Both motors of a pool robot must stay dry at 3 m, where the water presses with 29 kPa. Origin: the upright pump axis, at the face where a flat cover closes the housing from below; x forward, y left, z up, in mm.
The pump motor, 57 square and 93 long, has its flange at z 151, screws at ±22.5 and a 24 centring boss; its 8 shaft leaves upward. A gearmotor lies along y at x -20, z 33. Its bracket hangs from x -32 and -8, y 55, z 49.5, and its 35.8 tail needs support at y -52. Its 8 output shaft leaves leftward on two 608 bearings. Both shafts have 8 x 24 x 7 seals. The flow guide sits at x ±23, y ±35, z 180; the chassis screws lie at x -65.5 and 53.5, y ±48, z 0. An M16 socket sits on the roof. Above the roof, the cable relief's 12 x 14 block is centred at x -13, y -49, z 95.5, and its 10 boot leaves rearward through a slot in the shell. 30,000 a year.

One open-bottomed moulding leaves a single large joint, at the cover. The low part holds the gearmotor, and a turret on its roof holds the pump motor. I take PBT with 30% glass, because it absorbs little water and holds its size. With 3 mm walls, the turret's 78 mm wide face sees at most 0.5 x 0.029 x 78² / 3² = 10 MPa.

Bosses hang from the roofs for the motor and the bracket, so every motor screw stays inside and needs no seal. A ring round the pump motor's centring boss keeps its shaft central in the seal. A rib with a round cut-out takes the gearmotor's tail.

The output shaft's bearings and seal share one boss on the left, formed by a side core. Moulding won't hold these fits, so the bearing and seal seats are bored afterwards. The gasket's groove, 4.6 x 2.4 mm, runs in the flange round the opening.

The model, in CadQuery:

```python
"""Motor box.

The origin lies 69 ahead of the pump's axis and 22 below the cover's face:
x here is the brief's less 69, and z is the brief's plus 22.
"""

import math
import cadquery as cq

DRAFT = 0.7  # degrees, on every moulded wall that has no other
SCREW_HOLE = 3.9
BOSS = 8
HARD_PILOT = 2.95
PUMP_X = -69
REAR, FRONT = (-121, 56), (131, 48)
RAKE = math.atan2(REAR[1] - FRONT[1], FRONT[0] - REAR[0])
MODULE = 2
PINION_TEETH = 12
RING_TEETH = 44
CENTRES = MODULE * (RING_TEETH - PINION_TEETH) / 2
BOX = (-116, -34, -70, 70, 8)  # x0, x1, y0, y1, corner radius
BOX_Z, BOX_FLANGE, BOX_RIM, BOX_ROOF, BOX_WALL = 22, 4.2, 12.5, 86, 3
TURRET = (PUMP_X - 34.5, PUMP_X + 33, -42, 42, 10)
TURRET_TOP = 186
MOTOR_Z = 173
MOTOR_SCREW = 22.5
MOTOR_BOSS = 24
GUIDE_Z = 202
GUIDE_SCREW = (23, 35)
BOX_SCREWS = [(x, side * y) for x, y in ((-124, 24), (-119, 73.5), (-68, 78), (-31, 73.5), (-26, 24)) for side in (1, -1)]
BOX_FEET = [(x, y) for x in (-134.5, -15.5) for y in (-48, 48)]
BRACKET_Z = 71.5
BRACKET_SCREW = (12, 55)
SADDLE_Y = -51.7
BEARINGS_Y = (73, 83.5)
BEARING_SEAT = 21.98
SEAL_D = 24
SEAL_DEPTH = 7.3
SEAL_LEAD = 1.2
SEAL_Y = 90.8
SEAL_BOSS = 30.4
SOCKET = (-48.6, -55.4)
SOCKET_FLAT = 7.4
RELIEF_AT = (-82, -49, 117.5)
RELIEF_BLOCK = (12, 14)
BOOT = 10

# x, z on the line from the rear to the front wheel axle
DRIVE = (REAR[0] + CENTRES * math.cos(RAKE), REAR[1] - CENTRES * math.sin(RAKE))

GROOVE = (3.6, -1, 2.4)
GUIDE_SCREWS = [(PUMP_X + a * GUIDE_SCREW[0], b * GUIDE_SCREW[1]) for a in (1, -1) for b in (1, -1)]
MOTOR_SCREWS = [(PUMP_X + a * MOTOR_SCREW, b * MOTOR_SCREW) for a in (1, -1) for b in (1, -1)]
BRACKET_SCREWS = [(DRIVE[0] + a * BRACKET_SCREW[0], BRACKET_SCREW[1]) for a in (1, -1)]
PUMP_SEAL_Z = TURRET_TOP + 1
SADDLE_D, ANCHOR_TOP = 36.1, RELIEF_AT[2] + 7  # the saddle takes the gearmotor's can of 35.8


def outline(plan, grow, z):
    """A rectangle (x0, x1, y0, y1, corner radius) at height z, moved outward by grow."""
    x0, x1, y0, y1, r = plan
    sketch = cq.Sketch().rect(x1 - x0 + 2 * grow, y1 - y0 + 2 * grow)
    if r:
        sketch = sketch.vertices().fillet(r + grow).reset()
    return sketch.moved(cq.Location(cq.Vector((x0 + x1) / 2, (y0 + y1) / 2, z)))


def prism(plan, z0, z1, draft=DRAFT, grow=0.0, true_at=None):
    """The outline from z0 up to z1, narrowing that way by its draft; it has its own size at true_at (z0)."""
    lean = math.tan(math.radians(draft))
    true_at = z0 if true_at is None else true_at
    first, last = (outline(plan, grow - lean * (z - true_at), z) for z in (z0, z1))
    return cq.Workplane("XY").placeSketch(first, last).loft(ruled=True)


def posts(d, z0, z1, points, draft=DRAFT):
    """Round bosses or core pins: d across at z0, narrowing toward z1."""
    height = abs(z1 - z0)
    cone = cq.Solid.makeCone(
        d / 2,
        d / 2 - height * math.tan(math.radians(draft)),
        height,
        cq.Vector(0, 0, 0),
        cq.Vector(0, 0, math.copysign(1, z1 - z0)),
    )
    return cq.Workplane("XY", origin=(0, 0, z0)).pushPoints(points).eachpoint(lambda loc: cone.moved(loc), True)


def across(d, y0, y1):
    """A round along y, on the drive's axis."""
    return cq.Workplane("XZ", origin=(DRIVE[0], y0, DRIVE[1])).circle(d / 2).extrude(y0 - y1)


def relief_plan(play=0.0):
    (x, y, _), (a, b) = RELIEF_AT, RELIEF_BLOCK
    return x - a / 2 - play, x + a / 2 + play, y - b / 2 - play, y + b / 2 + play, 1.5 + play


def box_form(depth=0.0, z0=BOX_Z):
    lower = prism(BOX, z0, BOX_ROOF - depth, grow=-depth, true_at=BOX_Z)
    return lower.union(prism(TURRET, BOX_ROOF - 10, TURRET_TOP - depth, 0.6, -depth, BOX_ROOF))


top, roof = BOX_Z + BOX_FLANGE, TURRET_TOP - BOX_WALL
pump = [(PUMP_X, 0)]

# outer form with its flange, feet and bosses
box = box_form().union(prism(BOX, BOX_Z, top, grow=BOX_RIM))
for x, y in BOX_FEET:
    box = box.union(prism((x - 8, x + 8, y - 6, y + 6, 3), BOX_Z, top))
drive_boss = cq.Solid.makeCone(
    SEAL_BOSS / 2,
    SEAL_BOSS / 2 - (SEAL_Y + SEAL_DEPTH - 68) * math.tan(math.radians(DRAFT)),
    SEAL_Y + SEAL_DEPTH - 68,
    cq.Vector(DRIVE[0], 68, DRIVE[1]),
    cq.Vector(0, 1, 0),
)
box = (
    box.union(posts(BOSS - 0.4, BOX_Z + 1, BOX_Z + 13, BOX_SCREWS))
    .union(posts(BOSS, TURRET_TOP - 1, GUIDE_Z, GUIDE_SCREWS))
    .union(posts(SEAL_BOSS - 0.6, TURRET_TOP - 1, PUMP_SEAL_Z + SEAL_DEPTH, pump))
    .union(cq.Workplane(obj=drive_boss))
    .union(prism(relief_plan(2.6), BOX_ROOF - 1, ANCHOR_TOP, 0.6, true_at=ANCHOR_TOP))  # anchors the cable
)

# pocket for the strain relief, and a slot for the cable's boot, open toward the top
boot_r = BOOT / 2 + 0.1
boot_y, boot_end, boot_top = RELIEF_AT[1], RELIEF_AT[2] - boot_r, ANCHOR_TOP + 1
boot_profile = (
    cq.Sketch()
    .polygon(
        [
            (boot_y - boot_r, boot_end),
            (boot_y + boot_r, boot_end),
            (boot_y + boot_r + 0.3, boot_top),
            (boot_y - boot_r - 0.3, boot_top),
            (boot_y - boot_r, boot_end),
        ]
    )
    .vertices("<Y")
    .fillet(boot_r - 0.2)
    .reset()
)
boot_slot = cq.Workplane("YZ", origin=(RELIEF_AT[0] - 12, 0, 0)).placeSketch(boot_profile).extrude(12)
box = box.cut(prism(relief_plan(0.2), BOX_ROOF, ANCHOR_TOP, -0.6, true_at=RELIEF_AT[2] - 8)).cut(boot_slot)

# cavity, less all that hangs from the roof
pilot = posts(MOTOR_BOSS + 5, MOTOR_Z + 0.5, roof + 1, pump, -DRAFT).cut(
    posts(MOTOR_BOSS + 0.2, MOTOR_Z + 0.5, roof + 1, pump)
)  # centres the pump's shaft in its seal
saddle = prism(
    (-114, DRIVE[0] + 20, SADDLE_Y - 0.9, SADDLE_Y + 0.9, 0), DRIVE[1] + 4, BOX_ROOF - 1, -DRAFT
).cut(across(SADDLE_D, -60, -40))
cavity = (
    box_form(BOX_WALL, BOX_Z - 1)
    .cut(posts(BOSS, MOTOR_Z, roof + 1, MOTOR_SCREWS, -DRAFT))
    .cut(posts(BOSS, BRACKET_Z, BOX_ROOF - 1, BRACKET_SCREWS, -DRAFT))
    .cut(pilot)
    .cut(saddle)
)
box = box.cut(cavity)

groove = (
    cq.Workplane("XY")
    .placeSketch(outline(BOX, GROOVE[0], BOX_Z))
    .extrude(GROOVE[2])
    .cut(cq.Workplane("XY").placeSketch(outline(BOX, GROOVE[1], BOX_Z)).extrude(GROOVE[2]))
)
box = box.cut(groove)

# room for the shaft seals, with a lead-in of 20 degrees; the shoulder lies on z = 0
seal_r, lead = SEAL_D / 2, SEAL_LEAD * math.tan(math.radians(20))
seal_seat = (
    cq.Workplane("XZ")
    .polyline([(0, 0), (seal_r, 0), (seal_r, SEAL_DEPTH - SEAL_LEAD), (seal_r + lead, SEAL_DEPTH), (0, SEAL_DEPTH)])
    .close()
    .revolve(360, (0, 0), (0, 1))
)
box = (
    box.cut(seal_seat.rotate((0, 0, 0), (1, 0, 0), -90).translate((DRIVE[0], SEAL_Y, DRIVE[1])))
    .cut(seal_seat.translate((PUMP_X, 0, PUMP_SEAL_Z)))
    .cut(cq.Workplane("XY", origin=(PUMP_X, 0, roof - 1)).circle(9).extrude(200 - (roof - 1)))
    .cut(across(BEARING_SEAT, BEARINGS_Y[0], SEAL_Y))
    .cut(across(18.5, 60, 80))
)

# screw holes
box = (
    box.cut(posts(HARD_PILOT, BOX_Z, BOX_Z + 14, BOX_SCREWS))
    .cut(cq.Workplane("XY", origin=(0, 0, BOX_Z)).pushPoints(BOX_FEET).circle(SCREW_HOLE / 2).extrude(BOX_FLANGE))
    .cut(posts(HARD_PILOT, GUIDE_Z, TURRET_TOP - 0.5, GUIDE_SCREWS))
    .cut(posts(HARD_PILOT, MOTOR_Z, roof + 0.5, MOTOR_SCREWS))
    .cut(posts(HARD_PILOT, BRACKET_Z, BRACKET_Z + 12, BRACKET_SCREWS))
)

# socket hole with its flat
socket = (
    cq.Workplane("XY", origin=(*SOCKET, BOX_ROOF - 4))
    .circle(16.2 / 2)
    .extrude(4)
    .cut(
        cq.Workplane("XY", origin=(SOCKET[0] + SOCKET_FLAT + 0.1, SOCKET[1], BOX_ROOF - 4)).box(
            9 - SOCKET_FLAT - 0.1, 18, 4, centered=(False, True, False)
        )
    )
)
result = box.cut(socket)
```
